- Rotating holder for one 200 mm wafer, or a 3 kg carrier of the same size, in a wafer grinder. The axis is level and the speed 1000 rpm.
- Front: a porous disc, 194 x 6 mm, is bonded in and later ground true in place. It needs suction over its whole back, 60 kPa below atmosphere.
- The operator centres the wafer by feel. The grinding wheel sweeps the whole face, so nothing may stand proud of it.
- Rear, measured from the spindle flange's face: a pilot of 59.97 mm, 8 mm long; a 50 mm nut and the shaft's end reach 18 mm. The shaft's 8 mm bore brings the vacuum.
- The flange is 200 mm across. It has four 6.6 mm holes on a 180 mm circle for M6 screws from behind, and an O-ring of 70 x 2.5 mm in its face.
- Loads: 1400 N of thrust, 71 N of grinding drag.
- Surroundings: water and abrasive slurry.
- On assembly it passes a 211 mm opening.
- 40 a year.

The wafer needs a flat seat, even suction and an edge that fingers can find.

- **Material and process:** 316 stainless withstands the slurry. The body is turned, its grooves are milled, and back and rim are ground parallel. It is balanced for 1000 rpm.
- **Front:** a pocket of 194.2 x 6 mm sets the disc flush. The wafer overlaps the solid rim by (200 - 194.2)/2 = 2.9 mm, which seals its edge.
- **Centring:** the rim is a step of 200.5 mm, 3 mm high, on a 208 mm body. Fingers feel the wafer's edge against it, and nothing stands in the wheel's way.
- **Vacuum:** four ring grooves and a cross, 4.76 mm wide and 2 mm deep, join the central 8 mm hole. The lands between them support and bond the disc.
- **Back:** a 60 mm recess, 20 mm deep, fits the pilot and clears the shaft's end by 2 mm. The M6 holes stop at 17 mm, 9 mm short of the grooves, so they cannot leak.

The part in FreeCAD (millimetres):

```python
"""Chuck body. Ring and cross grooves behind the porous plate lead to the shaft's bore."""

import math
import FreeCAD as App
import Part
from FreeCAD import Vector

CHUCK_D, CHUCK_T, CHUCK_PCD = 208, 34, 180  # wafer chuck 200
POROUS_D, POROUS_T = 194, 6
LAND_D, LAND_H = 200.5, 3  # the fingers centre the wafer on this step; nothing may stand proud in the wheel's way
PILOT_D = 60
CHUCK_RINGS, CHUCK_GROOVE, CHUCK_GROOVE_DEEP, CHUCK_RECESS = (88, 66, 44, 22), 4.76, 2, 20
VACUUM_BORE = 8


def sin(degrees):
    return math.sin(math.radians(degrees))


def cos(degrees):
    return math.cos(math.radians(degrees))


def circle_of(d, n, start=0):
    return [(d / 2 * cos(start + 360 * k / n), d / 2 * sin(start + 360 * k / n)) for k in range(n)]


def turned(profile):
    """Revolves a closed profile of (diameter, z) about z."""
    points = [Vector(d / 2, 0, z) for d, z in profile]
    face = Part.Face(Part.makePolygon(points + points[:1]))
    return face.revolve(Vector(0, 0, 0), Vector(0, 0, 1), 360)


floor, step = CHUCK_T - POROUS_T, CHUCK_T - LAND_H
chuck = turned([(PILOT_D + 2, 0), (CHUCK_D - 1, 0), (CHUCK_D, 0.5), (CHUCK_D, step - 0.5), (CHUCK_D - 1, step), (LAND_D, step), (LAND_D, CHUCK_T),
                (POROUS_D + 0.2, CHUCK_T), (POROUS_D + 0.2, floor), (VACUUM_BORE, floor), (VACUUM_BORE, CHUCK_RECESS), (PILOT_D, CHUCK_RECESS), (PILOT_D, 1)])

bottom = Vector(0, 0, floor - CHUCK_GROOVE_DEEP)
grooves = []
for r in CHUCK_RINGS:
    outer = Part.makeCylinder(r + CHUCK_GROOVE / 2, CHUCK_GROOVE_DEEP, bottom)
    inner = Part.makeCylinder(r - CHUCK_GROOVE / 2, CHUCK_GROOVE_DEEP, bottom)
    grooves.append(outer.cut(inner))
for length, width in ((2 * CHUCK_RINGS[0], CHUCK_GROOVE), (CHUCK_GROOVE, 2 * CHUCK_RINGS[0])):
    grooves.append(Part.makeBox(length, width, CHUCK_GROOVE_DEEP, bottom - Vector(length / 2, width / 2, 0)))
chuck = chuck.cut(grooves[0].multiFuse(grooves[1:]).removeSplitter())

for x, y in circle_of(CHUCK_PCD, 4, 45):
    chuck = chuck.cut(Part.makeCylinder(6 / 2, 17, Vector(x, y, 0)))

result = chuck
Part.show(result)
```
